Camera head, IP67: each end of its housing is closed by a cap, and the joint needs a seal.

Measured from the middle of the end face, the housing is 56 mm long and 60 high outside, with 4 mm corner chamfers. Its wall is 4 mm. In each corner the wall thickens to a boss that reaches inward to 17 mm along the length and 19 mm along the height, and takes an M3 screw at (±21, ±23).

The cap has a rim 1 mm wide round its outer edge, which meets the housing metal to metal. Inside the rim it leaves a gap of 1.5 mm, within 0.05. Hose water, mud and some oil. 600 a year.

The metal rim fixes the gap, so thickness alone decides the squeeze. A 2 mm sheet in a 1.5 mm gap is pressed by 0.5 mm, a quarter. With 0.2 mm of tolerance on the sheet and 0.05 on the gap, it stays between 0.25 and 0.75 mm.

NBR stands oil and water. A soft grade, about 50 Shore A, lets four M3 screws close it.

The outer edge runs 1.3 mm inside the housing's outline, 0.3 mm clear of the rim, so the rubber isn't trapped under metal. The inner edge follows the wall, where the rubber can bulge freely. That leaves a band 2.7 mm wide along the sides. It widens over the corner bosses, round 3.4 mm screw holes.

Flat and of one thickness, it is cut from sheet on a steel-rule die.

The model, in FreeCAD:

```python
"""Head gasket."""

import math

import FreeCAD as App
import Part
from FreeCAD import Vector

SIDES = (-1, 1)
GASKET_T = 2
GASKET_INSET = 1.3
CAMERA_WALL = 4
HEAD_D = 56
HEAD_H = 60
HEAD_WALL = CAMERA_WALL
HEAD_CHAMFER = 4
HEAD_SCREWS = [(a * 21, b * 23) for a in SIDES for b in SIDES]
CLEARANCE = {3: 3.4, 4: 4.5, 5: 5.5, 6: 6.6, 8: 9}


def prism(corners):
    """A plate as thick as the gasket through corners (x, y)."""
    points = [Vector(x, y, 0) for x, y in corners]
    face = Part.Face(Part.makePolygon(points + points[:1]))
    return face.extrude(Vector(0, 0, GASKET_T))


def head_corners(by):
    """The head's corners, with its edge moved so far inside."""
    x, z = HEAD_D / 2 - by, HEAD_H / 2 - by
    c = HEAD_CHAMFER - by * (2 - math.sqrt(2))
    return [(x, c - z), (x, z - c), (x - c, z), (c - x, z), (-x, z - c), (-x, c - z), (c - x, -z), (x - c, -z)]


def head_room():
    """The room inside the head's wall, which goes around the screws."""
    x, z = HEAD_D / 2 - HEAD_WALL, HEAD_H / 2 - HEAD_WALL
    sx, sz = (abs(v) - 4 for v in HEAD_SCREWS[0])
    corner = [(x, sz), (sx + 2.5, sz), (sx, sz + 2.5), (sx, z)]
    return [(a * u, b * v) for a, b in ((1, 1), (-1, 1), (-1, -1), (1, -1)) for u, v in corner[:: a * b]]


# rounded to 1.6 mm, like the inside of the cap's rim, which a 3 mm cutter mills
gasket = prism(head_corners(GASKET_INSET))
gasket = gasket.makeFillet(1.6, [e for e in gasket.Edges if e.BoundBox.ZLength > GASKET_T / 2])

screws = [Part.makeCylinder(CLEARANCE[3] / 2, GASKET_T, Vector(x, y, 0)) for x, y in HEAD_SCREWS]
gasket = gasket.cut([prism(head_room())] + screws)

result = gasket
Part.show(result)
```
